Design the side wall of a tracked robot's hull: two per robot, 120 a year. One side's layout is the other's turned half round. Datum: midway between the wheel axles, x along, z up.

- Wheel-bearing housings: 89.9 mm spigots at x ±303.5, z 0, each with six M6 screws on a 104 mm circle.
- Lower roller axles: 12 mm pilots at x -125, 0 and 125, z -69.
- Upper roller screws, M8, at x ±74; they move from z 65 to 125 to tension the track. Their nut is a bar inside the wall, with an O-ring round each screw's slot.
- Four M8 reducer screws inside, driven from outside: (248, 43), (214, 57), (180, -24), (214, -38).
- Shelf support screw, M5, z 158: an exception to the half turn, as both sides have it at the same end of the hull: at x 324 on one plate and, in its own turned axes, x -324 on the other.
- Floor underside at z -68, end walls' outer faces at x ±382, lid gasket at z 247.5.

A 6 mm doubler backs the housings. Each corner carries 464 N standing, and up to 1.6 kN in a hard landing, 157 mm outboard. The track runs 17 mm outside the wall; the ground is at z -134. Expect mud and water.

The wall has to close the hull and place every axle on one side. It is laser cut from 3 mm S355; the housing bores are finished after welding, so that they stay in line. The laser cuts them at 88 mm, which leaves 1 mm all round to bore out to 90 mm; cut at 90 mm, they would leave nothing to bore. The cutter goes through the doubler as well, so its designer is asked to cut its housing holes at 88 mm too. The housing screws have only 0.3 mm of play all round, so any screw hole that the trued bore leaves out of line is milled out in the same set-up. The doubler takes the bending at the housings; every further 3 mm on the whole wall would add about 5.5 kg a side.

Because the two sides are half-turn copies, one drawing serves both, with shelf holes at both ends and a further 5.5 mm hole at x 68. That leaves two holes in each wall that no screw fills. Three of the four take rubber plugs, flush with the wall's inner face, as the tension bar and its O-ring slide over the one at x 68; the radio's aerial is glued over the last, and its lead goes through it.

The lower edge stands at z -71, 3 mm below the floor, which leaves a step for the weld. A roller pilot hole at z -69 would break through that edge, so a belly drops to z -90 between x ±155 and leaves 15 mm under the holes. It stays 44 mm off the ground.

The tension slots are 8.5 mm wide with 60 mm of travel; the bar's O-rings seal them wherever the screws stand. The reducer's screws are reached through 16 mm holes, which take rubber plugs.

CAD program (FreeCAD, mm):

```python
"""Side plate. Serves both sides, turned half round.

Drawn flat: y here is the hull's z, and z runs outward from the wall's inner face.
"""

import math
import FreeCAD as App
import Part
from FreeCAD import Vector

WHEELBASE = 607
AXLE_X = WHEELBASE / 2
SIDE_T = 3
SIDE_X, SIDE_LOW, HULL_TOP = 383, -71, 247.5
TOE_X, TOE_TOP = 386, 8  # the side plate's lower corners stand further out
BELLY_LOW, BELLY_X, BELLY_SLOPE = -90, 155, 40  # the side plate reaches down round the road axles
LEDGE_SCREW_Z = 158
LEDGE_SIDE_X = 324
SPARE_HOLE_X = 68
ACCESS_PLUG = (16, 20, 1.5)
CLEAR = {3: 3.4, 4: 4.5, 5: 5.5, 6: 6.6, 8: 9}  # clearance holes
CARRIERS_X = (-74, 74)
CARRIER_LOW, CARRIER_HIGH, CARRIER_BORE = 65, 125, 8.5  # the carriers' travel takes up 18 of track
ROADS_X, ROAD_Z = (-125, 0, 125), -69
STUB_PILOT = 12
HOUSING_CUT = 88  # as laser cut; bored to 90 together with the doubler after welding
HOUSING_CIRCLE = 104
HOUSING_SCREWS = 6
MODULE = 3
GEAR_TEETH = 40
PINION_TEETH = 20
GEAR_CENTRES, GEAR_LEAN = MODULE * (GEAR_TEETH + PINION_TEETH) / 2, 6  # the pinion stands higher, so that the reducer clears the floor
WORM_X, WORM_Z = AXLE_X - GEAR_CENTRES * math.cos(math.radians(GEAR_LEAN)), GEAR_CENTRES * math.sin(math.radians(GEAR_LEAN))
WORM_CIRCLE = 95
WORM_SCREWS = (45, 90, 225, 270)


def polar(r, degrees):
    return r * math.cos(math.radians(degrees)), r * math.sin(math.radians(degrees))


WORM_HOLES = [polar(WORM_CIRCLE / 2, a) for a in WORM_SCREWS]
ACCESS_HOLES = [(WORM_X + x, WORM_Z + z) for x, z in WORM_HOLES]
HOUSING_HOLES = [polar(HOUSING_CIRCLE / 2, k * 360 / HOUSING_SCREWS) for k in range(HOUSING_SCREWS)]


def hole(r, x, y):
    return Part.makeCylinder(r, SIDE_T + 2, Vector(x, y, -1))


def slot(x, low, high, width):
    r = width / 2
    edges = [
        Part.LineSegment(Vector(x + r, low, -1), Vector(x + r, high, -1)).toShape(),
        Part.Arc(Vector(x + r, high, -1), Vector(x, high + r, -1), Vector(x - r, high, -1)).toShape(),
        Part.LineSegment(Vector(x - r, high, -1), Vector(x - r, low, -1)).toShape(),
        Part.Arc(Vector(x - r, low, -1), Vector(x, low - r, -1), Vector(x + r, low, -1)).toShape(),
    ]
    return Part.Face(Part.Wire(edges)).extrude(Vector(0, 0, SIDE_T + 2))


def housing_holes():
    holes = []
    for axle in (-AXLE_X, AXLE_X):
        holes.append(hole(HOUSING_CUT / 2, axle, 0))
        holes += [hole(CLEAR[6] / 2, axle + x, z) for x, z in HOUSING_HOLES]
    return holes


half = [(BELLY_X, BELLY_LOW), (BELLY_X + BELLY_SLOPE, SIDE_LOW), (TOE_X, SIDE_LOW), (TOE_X, TOE_TOP - 4), (SIDE_X, TOE_TOP), (SIDE_X, HULL_TOP)]
outline = [Vector(x, z, 0) for x, z in half + [(-x, z) for x, z in half[::-1]]]
plate = Part.Face(Part.makePolygon(outline + outline[:1])).extrude(Vector(0, 0, SIDE_T))
plate = plate.makeFillet(2, [e for e in plate.Edges if e.BoundBox.ZLength > SIDE_T / 2])

cuts = housing_holes()
cuts += [slot(x, CARRIER_LOW, CARRIER_HIGH, CARRIER_BORE) for x in CARRIERS_X]  # the slots tension the main track
cuts += [hole(ACCESS_PLUG[0] / 2, x, z) for x, z in ACCESS_HOLES]
cuts += [hole(STUB_PILOT / 2 + 0.1, x, ROAD_Z) for x in ROADS_X]
cuts += [hole(CLEAR[5] / 2, x, LEDGE_SCREW_Z) for x in (-LEDGE_SIDE_X, SPARE_HOLE_X, LEDGE_SIDE_X)]

result = plate.cut(cuts)
Part.show(result)
```
